A robot's UV-C lamp needs a front frame that holds its quartz pane and comes off for new tubes. Datum: the case's flat front face, 112 x 217 mm, at the middle of its window.

The window is 96.6 x 196.6 mm with 6.3 mm corners. Four screws come from the back of the case, so that none shows in front. Their seats lie 56 mm behind the front face, at 36 mm to either side and 94 mm up and down, and each screw, 2.9 mm thick, stands 10 mm out of its seat.

The reflector is 180 mm long and 86 wide, and its edge lies 4.5 mm behind the front face. The pane is 178 x 82 x 1.5 mm and is glued in from behind. It must stay at least 10 mm back from any rail that the lamp touches, and the light should spread freely.

All of the frame's front stands in UV-C for hours a day. The reflector is open at both ends, so UV-C also reaches what stands past them. We build 100 a year.

A frame with four long legs would need a deep mould, and 100 a year doesn't pay for one. It is sintered in PA12. Bare nylon would turn brittle in UV-C, so a metal-flake paint seals all of it, the legs too.

The frame is 100 x 200 mm and covers the edge of the window. A 96 x 196 mm step, 2 mm deep, centres it there with 0.3 mm all round. The pane is glued behind that step on a lip 2 mm wide, which leaves 1 mm to the reflector. UV-C reaches this glue through the quartz, so it must be a silicone that withstands UV-C; epoxy or acrylic would turn brittle.

In front, the frame stands 13 mm proud, so the rim keeps a rail 15 mm from the quartz. Inside, it opens from 78 x 174 mm at the pane to 90 x 190 at the rim, and the wall shades little of the light.

Four legs of 12 x 7 mm reach 56 mm back to the screws' seats. They start 90.5 mm from the middle, 0.5 mm past the reflector's end. Their 2.3 mm holes are 12 mm deep, and the screws form their own thread.

CAD program (FreeCAD, mm):

```python
"""Lamp bezel. The light leaves toward +Y. The case's front face lies at y = 42, and the middle of its window at x = 0, z = -302."""

import FreeCAD as App
import Part
from FreeCAD import Vector

PILOT = 2.3
X = Vector(1, 0, 0)
Y = Vector(0, 1, 0)
Z = Vector(0, 0, 1)
LAMP_ROWS = [(-52, 50, -180, -394, 10), (-49, 56, -174, -400, 15), (-41, 60, -172, -404, 18), (26, 63, -180, -411, 14), (42, 56, -189, -406, 8)]
LAMP_FRONT = LAMP_ROWS[-1][0]
LAMP_MID, BEZEL, BEZEL_HIGH, BEZEL_LEAN, THROAT, THROAT_Y = -302, (100, 200), 13, 3, (78, 174), LAMP_FRONT - 2
BEZEL_SCREW, BEZEL_LEG = (36, -14, 94), (12, 7)  # x, y, and z from the lamp's middle; four screws in the back let the front off for new tubes


def both(*points):
    """Points and their mirror images in x = 0."""
    return [Vector(s * p[0], *p[1:]) for p in points for s in (1, -1)]


def lamp_window(size, y, grow=0.0):
    r = 8 + grow
    cx, cy = size[0] / 2 + grow - r, size[1] / 2 + grow - r
    centres = [(cx, cy), (-cx, cy), (-cx, -cy), (cx, -cy)]
    arcs = [Part.makeCircle(r, Vector(*c, 0), Z, 90 * i, 90 * i + 90) for i, c in enumerate(centres)]
    edges = []
    for arc, following in zip(arcs, arcs[1:] + arcs[:1]):
        edges += [arc, Part.makeLine(arc.Vertexes[-1].Point, following.Vertexes[0].Point)]
    window = Part.Wire(edges)
    window.Placement = App.Placement(Vector(0, y, LAMP_MID), App.Rotation(X, -90))
    return window


def bezel_seats():
    x, y, z = BEZEL_SCREW
    return both((x, y, LAMP_MID + z), (x, y, LAMP_MID - z))


rim = LAMP_FRONT + BEZEL_HIGH
bezel = Part.makeLoft([lamp_window(BEZEL, LAMP_FRONT), lamp_window(BEZEL, rim, -BEZEL_LEAN)], True, True)
back = Part.Face(lamp_window(BEZEL, THROAT_Y, -2)).extrude(Y * (LAMP_FRONT - THROAT_Y))
legs = [
    Part.makeBox(BEZEL_LEG[0], LAMP_FRONT - BEZEL_SCREW[1], BEZEL_LEG[1], at - Vector(BEZEL_LEG[0] / 2, 0, BEZEL_LEG[1] / 2))
    for at in bezel_seats()
]
bezel = bezel.multiFuse([back] + legs).removeSplitter()
bezel = bezel.cut([Part.makeCylinder(PILOT / 2, 12, at, Y) for at in bezel_seats()])
throat = Part.makeLoft([lamp_window(THROAT, THROAT_Y), lamp_window(BEZEL, rim, -BEZEL_LEAN - 2)], True, True)
bezel = bezel.cut(throat).removeSplitter()

result = bezel
Part.show(result)
```
